Four posts hold the roof of a racing quadcopter 25 mm above its deck. We need 1,200 a year.

Each post takes an M3 screw at either end. The lower one enters by 7 mm and pulls with up to 123 N at full thrust. The upper one enters by up to 6 mm. When the craft lands upside down, a post is pressed with roughly 65 N.

Printed collars slide down over the posts from above and must grip them. Their bore is 5.2 mm, and they are slit so that they can spring open by about 0.1 mm. The posts stand in the open and are seen, so appearance counts.

The collars settle the diameter. A 5 mm bar, diamond-knurled, stands 5.2 to 5.3 mm over its crests, so the slit collars spring onto it and hold without screws.

Being round with a thread at each end, the post is a lathe part. Aluminium 6061-T6 machines cleanly and takes a coloured anodised finish. The length is 25 mm, with 0.2 mm chamfers that lead the collars on.

A 2.5 mm tap drill runs right through, which also saves mass. The M3 threads are 9 mm deep at each end, so neither the 7 mm nor the 6 mm screw bottoms. The 7 mm between them stays unthreaded.

Round the thread the wall is 1 mm. Its section of 12.6 mm² carries 123 N at about 10 MPa, so strength doesn't decide the size.

The model, in build123d:

```python
"""Standoff. M3 in both ends. Diamond-knurled from end to end on the lathe, and drawn plain"""

from build123d import *

POST_D, POST_H = 5, 25
POST_THREAD, POST_CORE, POST_CHAMFER, POST_MOUTH = 9, 2.5, 0.2, 0.15  # thread depth at each end, its tap drill and the chamfers
UP = (Align.CENTER, Align.CENTER, Align.MIN)

with BuildPart() as post:
    Cylinder(POST_D / 2, POST_H, align=UP)
    chamfer(post.edges().filter_by(GeomType.CIRCLE), POST_CHAMFER)
    Hole(POST_CORE / 2)
    with Locations((0, 0, 0), (0, 0, POST_H - POST_THREAD)):
        Cylinder(1.5, POST_THREAD, align=UP, mode=Mode.SUBTRACT)
    chamfer([face.inner_wires()[0].edge() for face in post.faces().filter_by(Axis.Z).sort_by(SortBy.AREA)[-2:]], POST_MOUTH)

result = post.part
```
